Six pumps share one sealed, dry room in a humid incubator. This part is its walls and roof. Datum: centre of its underside, mm.

- Pumps, from above: axes X ±19.5, ±54.5, ±93.5, Y -0.5; spigot 27.9 x 4, O-ring 27.5 x 1.5; M3 screws 25.3 before and 19.5 behind.
- Drives end 41.2 below the pump seats, 1 to 1.5 above a board.
- Board: top at Z 5.6; M2 screws at (±74, -19.5), (±37, ±19.5).
- Sealed lid below: M3 at (±109, ±28.5), (±37, ±28.5).
- Rear: M22 socket, Z 19.
- Cover: rests at Z 46, X ±113, Y -47.5 to 32.5, walls 2.5, front 4 and hanging down to Z 35; magnets 4 x 2 at (±74, -39), (±74, 25.5).
- Front: six hose clips at the pumps' X, tails 7.2 wide, seats Z 40, M2.5 at Y -36.5; bonded ledge 3 thick, tongue 180 x 2.4, Z 15.
- 100 a year.

Every joint is a possible leak, so walls and roof are one piece, milled from a 6061 billet in three set-ups and anodised. Only the lid, pumps and socket need seals.

The drives set the height: 5.6 to the board's top, 1.2 of gap and 41.2 of drive put the deck at 48. It is 10 thick, so the pumps' M3 holes, drilled 8.3 deep, stay blind. Between the screw rows it is thinned by 4.

Walls are 4 thick, but 1.3 behind the ledge's groove, with bosses for the lid's screws and six ribs, 8 wide, that carry the board. Inside corners are R6.5 for a stiff cutter in the deep pocket.

At the front the deck overhangs the lower wall by 10.8. The clips' screws go in there, outside the sealed room. A step 2 high locates the cover with 0.2 play, and its edge has a 1.2 lead-in.

CAD program (CadQuery, mm):

```python
"""Housing. Origin: the middle of the underside, which bears on the lid."""

import math
import cadquery as cq

SIDES = (-1, 1)
PITCH = {2: 0.4, 2.5: 0.45, 3: 0.5}  # ISO coarse threads
LEAD = 0.3  # lead-in on bores
BLOCK_L = 226
BLOCK_FRONT = 142
BLOCK_REAR = 222
BLOCK_R = 3
HOUSING_FRONT, HOUSING_Z, OVERHANG_Z, SEAM_Z = 157, 12, 47, 58
HOUSING_W = BLOCK_REAR - HOUSING_FRONT
HOUSING_Y = (BLOCK_REAR + HOUSING_FRONT) / 2
DECK_Z, DECK_T, WALL, POCKET_R = 60, 10, 4, 6.5
RELIEF_W, RELIEF_DEEP = 29, 4  # thins the deck between the rows of screws
COVER_WALL = 2.5
APRON_T = 4
COVER_PLAY = 0.2
STEP_LEAD = 1.2
OVERHANG_FRONT = BLOCK_FRONT + APRON_T + COVER_PLAY
PAIR_PITCH, PAIR_GAP = 74, 39
PUMP_X = [k * PAIR_PITCH + s * PAIR_GAP / 2 for k in (-1, 0, 1) for s in SIDES]
PUMP_Y = 189
BOSS_R, BOSS_Y, WALL_TAP, DECK_TAP = 5.5, HOUSING_W / 2 - WALL, 9, 6.8
LONG_SCREW_AT = [(s * (BLOCK_L / 2 - WALL), t * BOSS_Y) for s in SIDES for t in SIDES]
SHORT_SCREW_AT = [(s * PAIR_PITCH / 2, t * BOSS_Y) for s in SIDES for t in SIDES]
MAGNET_D = 4
MAGNET_H = 2
GLUE_GAP = 0.05
MAGNET_AT = [(s * PAIR_PITCH, y) for y in (150.5, 215) for s in SIDES]
LEDGE_Z = 27
LEDGE_T = 3
TONGUE_L, TONGUE_IN, TONGUE_PLAY, GROOVE_RUNOUT = 180, 2.4, 0.3, 16  # bedded in elastic adhesive
GROOVE_Y = TONGUE_IN + TONGUE_PLAY - GROOVE_RUNOUT - HOUSING_W / 2
CLIP_H = 10
CLIP_TAIL_W = 7.2
CLIP_TAIL_T = 5
CLIP_SCREW_Y = 153
CLIP_PLAY = 0.4
CLIP_TOP = OVERHANG_Z + CLIP_H
CLIP_SEAT = CLIP_TOP - CLIP_TAIL_T
BODY_SCREW_AT = [(0, -25.3), (0, 19.5)]
SPIGOT_BORE = 28
RING_SEAT_D = 30.2
RING_SEAT_DEEP = 2
BOARD_T = 1.6
BOARD_Z = 16
BOARD_TOP = BOARD_Z + BOARD_T
BOARD_RIB_W = 8
BOARD_TAP = 5.5
BOARD_SCREW_Y = 19.5
BOARD_SCREW_AT = [(s * x, t * BOARD_SCREW_Y) for x, t in ((PAIR_PITCH, -1), (PAIR_PITCH / 2, -1), (PAIR_PITCH / 2, 1)) for s in SIDES]
PANEL_D = 22
PANEL_HOLE = 22.2
PANEL_Z = 31
PANEL_FLAT = 10.4  # keeps the socket from turning


def core_depth(d, deep):
    """A blind tapped hole is drilled three pitches deeper than its thread."""
    return deep + 3 * PITCH[d]


def tapped(points, z, d, deep, way):
    """Cutters for tapped holes that start at height z and run up (way 1) or down (way -1)."""
    return (
        cq.Workplane(origin=(0, 0, z))
        .pushPoints(points)
        .circle(d / 2)
        .extrude(way * deep)
        .pushPoints(points)
        .circle((d - PITCH[d]) / 2)
        .extrude(way * core_depth(d, deep))
    )


def cavity_outline():
    """The dry room for the motors, with eight screw bosses in its walls."""
    return (
        cq.Sketch()
        .rect(BLOCK_L - 2 * WALL, HOUSING_W - 2 * WALL)
        .push(LONG_SCREW_AT + SHORT_SCREW_AT)
        .circle(BOSS_R, mode="s")
        .reset()
        .vertices()
        .fillet(POCKET_R)
        .reset()
    )


def ribbed_outline():
    """The same room above the board, with the six ribs that the board is screwed to."""
    return (
        cq.Sketch()
        .rect(BLOCK_L - 2 * WALL, HOUSING_W - 2 * WALL)
        .push(LONG_SCREW_AT)
        .circle(BOSS_R, mode="s")
        .reset()
        .push([(x, math.copysign(BOSS_Y, y)) for x, y in BOARD_SCREW_AT])
        .slot(2 * (BOSS_Y - BOARD_SCREW_Y), BOARD_RIB_W, 90, mode="s")
        .reset()
        .vertices()
        .filter(lambda v: abs(v.Center().y) > BOARD_SCREW_Y + 1)
        .fillet(POCKET_R)
        .reset()
    )


room, ribbed = cavity_outline(), ribbed_outline()
seam, deck, rear = SEAM_Z - HOUSING_Z, DECK_Z - HOUSING_Z, HOUSING_W / 2
overhang, step = BLOCK_REAR - OVERHANG_FRONT, COVER_WALL + COVER_PLAY
pumps = [(x, PUMP_Y - HOUSING_Y) for x in PUMP_X]

housing = (
    cq.Workplane()
    .box(BLOCK_L, HOUSING_W, seam, centered=(True, True, False))
    .edges("|Z")
    .fillet(BLOCK_R)
)
ledge = (
    cq.Workplane(origin=(0, rear - overhang, OVERHANG_Z - HOUSING_Z))
    .box(BLOCK_L, overhang, SEAM_Z - OVERHANG_Z, centered=(True, False, False))
    .edges("|Z and >Y")
    .fillet(BLOCK_R)
)
# the step that locates the cover
cover_step = (
    cq.Workplane(origin=(0, rear - overhang, seam))
    .box(BLOCK_L - 2 * step, overhang - step, deck - seam, centered=(True, False, False))
    .edges("|Z")
    .fillet(POCKET_R)
    .faces(">Z")
    .edges()
    .chamfer(STEP_LEAD)
)
housing = housing.union(ledge).union(cover_step)

housing = housing.cut(cq.Workplane().placeSketch(ribbed).extrude(deck - DECK_T))
housing = housing.cut(cq.Workplane().placeSketch(room).extrude(BOARD_TOP - HOUSING_Z))
housing = housing.cut(tapped(BOARD_SCREW_AT, BOARD_TOP - HOUSING_Z, 2, BOARD_TAP, 1))
relief = (
    cq.Workplane(origin=(0, PUMP_Y - HOUSING_Y, deck - DECK_T))
    .box(BLOCK_L - 2 * WALL, RELIEF_W, RELIEF_DEEP, centered=(True, True, False))
    .edges("|Z")
    .fillet(POCKET_R)
)
housing = housing.cut(relief)

housing = (
    housing.copyWorkplane(cq.Workplane(origin=(0, 0, deck)))
    .pushPoints(pumps)
    .hole(SPIGOT_BORE, DECK_T)
    .pushPoints(pumps)
    .cskHole(RING_SEAT_D, RING_SEAT_D + 2 * LEAD, 90, RING_SEAT_DEEP)
)
body_screws = [(x + dx, y + dy) for x, y in pumps for dx, dy in BODY_SCREW_AT]
housing = housing.cut(tapped(body_screws, deck, 3, DECK_TAP, -1))

# pockets for the clips' tails
clip_pockets = (
    cq.Workplane(origin=(0, 0, CLIP_SEAT - HOUSING_Z))
    .pushPoints([(x, OVERHANG_FRONT - HOUSING_Y) for x in PUMP_X])
    .slot2D(
        2 * (CLIP_SCREW_Y - OVERHANG_FRONT) + CLIP_TAIL_W + 2 * CLIP_PLAY,
        CLIP_TAIL_W + 2 * CLIP_PLAY,
        90,
    )
    .extrude(DECK_T)
)
housing = (
    housing.cut(clip_pockets)
    .copyWorkplane(cq.Workplane(origin=(0, 0, deck)))
    .pushPoints([(x, CLIP_SCREW_Y - HOUSING_Y) for x in PUMP_X])
    .hole(2.5)
    .pushPoints([(x, y - HOUSING_Y) for x, y in MAGNET_AT])
    .hole(MAGNET_D + 2 * GLUE_GAP, MAGNET_H + GLUE_GAP)
)
housing = housing.cut(tapped(LONG_SCREW_AT + SHORT_SCREW_AT, 0, 3, WALL_TAP, 1))

# groove for the hose ledge
groove = (
    cq.Workplane(origin=(0, GROOVE_Y, LEDGE_Z - HOUSING_Z - TONGUE_PLAY))
    .slot2D(TONGUE_L + 2 * GROOVE_RUNOUT, 2 * GROOVE_RUNOUT)
    .extrude(LEDGE_T + 2 * TONGUE_PLAY)
)
housing = housing.cut(groove)

hole = (
    cq.Sketch()
    .circle(PANEL_HOLE / 2)
    .push([(PANEL_FLAT + (PANEL_HOLE - PANEL_D) / 2 + PANEL_HOLE / 2, 0)])
    .rect(PANEL_HOLE, PANEL_HOLE, mode="s")
    .reset()
    .vertices()
    .fillet(POCKET_R)
    .reset()
)
panel = cq.Plane(origin=(0, rear, PANEL_Z - HOUSING_Z), xDir=(1, 0, 0), normal=(0, 1, 0))
housing = housing.cut(cq.Workplane(panel).placeSketch(hole).extrude(-WALL))
rim = housing.faces(">Y").val().innerWires()[0].Edges()
housing = housing.newObject(rim).chamfer(LEAD)

result = housing
```
